A wheeled site machine of up to 215 kg stands on a flat, closed frame, and this is its side member. Measured from the member's middle, the two cross members lie at 272.75 mm each way; they are 50 mm square tubes, level with it, and meet it in closed right-angled corners. A handle leg of 26.9 mm pipe enters the top, rising at 59.5° towards the rear. Its axis crosses the top face 13.25 mm forward of the middle, and it runs on 20 mm along that axis inside. The member may carry 1.05 kN at mid-span. The machine is hosed down daily, and one part must serve on the left and the right; 600 are needed a year.

The corners call for the same 50 mm square tube as the cross members, so I use S235 with a 3 mm wall, sawn at 45° at both ends. It is 595.5 mm long on the outside, and the mitres close the tube's ends.

The handle leg needs a slot, 33.3 × 27.5 mm, because a pipe entering at 59.5° cuts an oval of about 31 mm, which shifts as it passes through the wall. The slot goes through top and bottom: turned over, the same rail fits the other side, and the lower opening drains water.

The slot is also the weakest section. At mid-span, 1.05 kN gives 143 N·m, and the slotted tube sees about 35 MPa, far below the yield of S235. The rail is welded into the frame and painted.

CAD program (FreeCAD, mm):

```python
"""Rail."""

import FreeCAD as App
import Part
from FreeCAD import Vector

AXLE_D = 25
TUBE, TUBE_WALL, TUBE_R = 50, 3, 6
FRONT_X = (AXLE_D + TUBE) / 2
FOOT_SPAN = 140
HANDLE_X = 297
HANDLE_SLOT = (33.3, 27.5)
CASE_X, CASE_L, GASKET_T, RING_L, ADAPTER_L = 195, 74, 0.5, 34, 76
RING_X = CASE_X + CASE_L + GASKET_T
ADAPTER_X = RING_X + RING_L + GASKET_T
MOTOR_X = ADAPTER_X + ADAPTER_L
BEARER_X = MOTOR_X + 63  # IEC 100 shoulder to foot hole
REAR_X = BEARER_X + FOOT_SPAN  # the rear end tube lies under the motor's rear feet
RAIL_X = (FRONT_X + REAR_X) / 2


def rounded_bar(length, size, radius):
    bar = Part.makeBox(length, size, size, Vector(-length / 2, -size / 2, -size / 2))
    return bar.makeFillet(radius, [e for e in bar.Edges if e.Length > size + 1])


def frame_tube(length):
    blank = length + 2 * TUBE
    bore = TUBE - 2 * TUBE_WALL
    inside = rounded_bar(blank, bore, TUBE_R - TUBE_WALL)
    tube = rounded_bar(blank, TUBE, TUBE_R).cut(inside)

    # 45 degree mitres, the long side at -Y
    long, short = length / 2 + TUBE, length / 2 - TUBE
    outline = Part.makePolygon([
        Vector(-long, -TUBE, -TUBE),
        Vector(long, -TUBE, -TUBE),
        Vector(short, TUBE, -TUBE),
        Vector(-short, TUBE, -TUBE),
        Vector(-long, -TUBE, -TUBE),
    ])
    mitred = Part.Face(outline).extrude(Vector(0, 0, 2 * TUBE))
    return tube.common(mitred)


def slot(x, length, width, z, height):
    r = width / 2
    c = length / 2 - r
    a, b = Vector(x - c, -r, z), Vector(x + c, -r, z)
    d, e = Vector(x + c, r, z), Vector(x - c, r, z)
    outline = Part.Wire([
        Part.LineSegment(a, b).toShape(),
        Part.Arc(b, Vector(x + c + r, 0, z), d).toShape(),
        Part.LineSegment(d, e).toShape(),
        Part.Arc(e, Vector(x - c - r, 0, z), a).toShape(),
    ])
    return Part.Face(outline).extrude(Vector(0, 0, height))


handle_slot = slot(HANDLE_X - 1 - RAIL_X, *HANDLE_SLOT, -TUBE, 2 * TUBE)

# through both walls: it fits either side, and drains
result = frame_tube(REAR_X - FRONT_X).cut(handle_slot)
Part.show(result)
```
